For a small quadcopter we need a hinged rotor blade, two to a rotor, turning anticlockwise seen from above. Each blade lifts 13.5 g at 7,200 rpm and 20 g at 8,800 rpm.

Datum: the blade's pivot at mid-height of its root, x toward the tip, z up. The rotor axis is at x -6.5. The pivot is a post 3 mm in diameter between two hub plates 1.8 mm apart; the plates are 6.8 mm wide and end round, 3.4 mm beyond the pivot. The blade must swing freely, thrown out by spin alone, and stop about 113 degrees to each side.

The arm's top is at z -6.2. The craft's body comes within 57 mm of the rotor axis. Blades hit furniture, fingers and grass, and should bend before they break. 800,000 a year of this hand.

Polypropylene bends in a strike and springs back, and it moulds well at 0.8 mm, the thickness of this blade.

The tip is 45 mm from the pivot, which makes a rotor radius of 51.5 mm and leaves over 5 mm to the body. The outline is widest near the root and narrows to 7.3 mm at the tip. The pitch falls from 22 degrees near the root to about 9 at the tip, because the tip moves faster through the air. The section is cambered for lift.

The root is flat, 1.6 mm thick, so it has 0.2 mm of play between the plates, and its 3.2 mm hole turns freely on the post. At full speed the blade, about 0.4 g, pulls with some 9 N. Across the hole there are 3 x 1.6 mm of plastic, so the stress is about 2 MPa.

Just beyond the hub a round boss 2.4 mm thick stiffens the change from flat root to twisted blade. The blade's thin inner corners meet the hub's sides first, at about 113 degrees; the boss meets them at about 115 and backs the stop.

The model, in build123d:

```python
"""Blade anticlockwise."""

import math
from functools import cache
from build123d import *

DRAFT = 1
HUB_W = 6.8
BLADE_AT = 6.5
POST_D = 3
BLADE_PLAN = [(4.6, -2.2), (11, -8), (45, -3.4), (45, 3.9), (9, 6), (4.6, 2.2)]
BLADE_PITCH = [(3, 21), (14, 22), (25, 18), (36, 13), (47, 8)]
BLADE_T, BLADE_CAMBER, BLADE_ROOT = 0.8, 0.9, 1.6
KEEP = Mode.INTERSECT


def lean(height, draft=DRAFT):
    return height * math.tan(math.radians(draft))


def plan(points, inset=0, r=0):
    with BuildSketch() as sketch:
        turn = sum(a[0] * b[1] - a[1] * b[0] for a, b in zip(points, [*points[1:], points[0]]))
        Polygon(*(points if turn > 0 else points[::-1]), align=None)
        if inset:
            offset(amount=-inset, kind=Kind.INTERSECTION)
        if r:
            fillet(sketch.vertices(), r)
    return sketch.face()


def blade_sheet(low, high, half=10):
    """The blade's twisted, cambered sheet, between two heights over its middle surface."""
    sections = []
    for x, pitch in BLADE_PITCH:
        points = [(y, lean(y, pitch) - BLADE_CAMBER * (y / 7) ** 2) for y in (-half, 0, half)]
        under, upper = ([Vector(x, y, z + h) for y, z in points] for h in (low, high))
        sections.append(Wire([Edge.make_spline(under), Edge.make_line(under[-1], upper[-1]), Edge.make_spline(upper[::-1]), Edge.make_line(upper[0], under[0])]))
    return Solid.make_loft(sections)


@cache
def make_blade_anticlockwise():
    """Built about its pivot; +y is the leading edge."""
    with BuildPart() as blade:
        with BuildSketch(Plane.XY.offset(-8)) as outline:
            add(plan(BLADE_PLAN))
            fillet(outline.vertices().group_by(Axis.X)[-1], 1.2)
            fillet(outline.vertices().filter_by_position(Axis.X, 8, 12), 5)
        extrude(amount=16)
        add(blade_sheet(-BLADE_T / 2, BLADE_T / 2), mode=KEEP)
        with BuildSketch():
            Circle(HUB_W / 2 - 0.3)
            with Locations((BLADE_AT / 2, 0)):
                Rectangle(BLADE_AT, 3.6)
        extrude(amount=BLADE_ROOT / 2, both=True)
        with Locations((BLADE_AT + 0.1, 0)):
            Cylinder(2.6, 2.4)  # the boss that stiffens the root and backs the swing's stop
        Hole(POST_D / 2 + 0.1)
    return blade.part


result = make_blade_anticlockwise()
```
